A gear pump stands on the lid of an oil tank and draws 19 L/min through a strainer in the tank. Design the line between them.

Heights are from the lid's top face:
- The pump's suction port faces straight down. It is G3/4, 16 mm deep, with its mouth 92 mm above the lid.
- The lid has a hole in line with the port, closed by a rubber grommet for standard 3/4 inch pipe.
- The tank's floor is 365 mm below; the oil stands about 122 mm below.
- The strainer screws on with a G3/4 socket 14 mm deep and reaches 95 mm below the end of the line. It should hang at least 25 mm above the floor, out of the sediment, and stay well under the oil.
- The strainer is unscrewed by hand for cleaning.
- Mineral oil; 150 a year.

Port, lid hole and strainer are in line, so a straight pipe does it, without a hose or an elbow that could draw air.

I saw it from 3/4 inch steel pipe and thread both ends G3/4. The pipe's 26.9 mm outside fits the grommet. Its 21.7 mm bore has an area of 370 mm², so 19 L/min flows at 0.86 m/s, slow enough for a suction line.

The length is 345 mm. The top enters the port by 14 mm of its 16, so it doesn't bottom. The lower end is then 239 mm below the lid's top, and the strainer ends 31 mm above the floor. Its upper end is still about 100 mm under the oil.

Each thread is 16 mm long, enough for port and socket. G threads are parallel and don't seal by themselves, and the top joint stands above the oil, where a leak would let the pump draw air. Nor does the pipe tighten against anything in the port, so it could turn out along with the strainer. The top thread therefore goes in clean and dry with high-strength anaerobic thread sealant, which must cure before the strainer goes on. The lower thread gets none, and the strainer is done up by hand.

The pipe is stiff enough to carry the strainer without a bracket, and with its top thread locked it stays in the pump while the strainer is unscrewed from below.

The model, in CadQuery:

```python
"""Suction pipe. z points up from its top end, which stands 106 mm above the lid's top face."""

import cadquery as cq

SUCTION_D = 26.9
SUCTION_L = 345
G34 = (26.44, 1.814)
BORE_D = 21.7

r = G34[0] / 2

result = (
    cq.Workplane("XZ")
    .polyline([
        (BORE_D / 2, 0),
        (r, 0),
        (r, -20),
        (SUCTION_D / 2, -20),
        (SUCTION_D / 2, 20 - SUCTION_L),
        (r, 20 - SUCTION_L),
        (r, -SUCTION_L),
        (BORE_D / 2, -SUCTION_L),
    ])
    .close()
    .revolve(360, (0, 0, 0), (0, 1, 0))
)
```
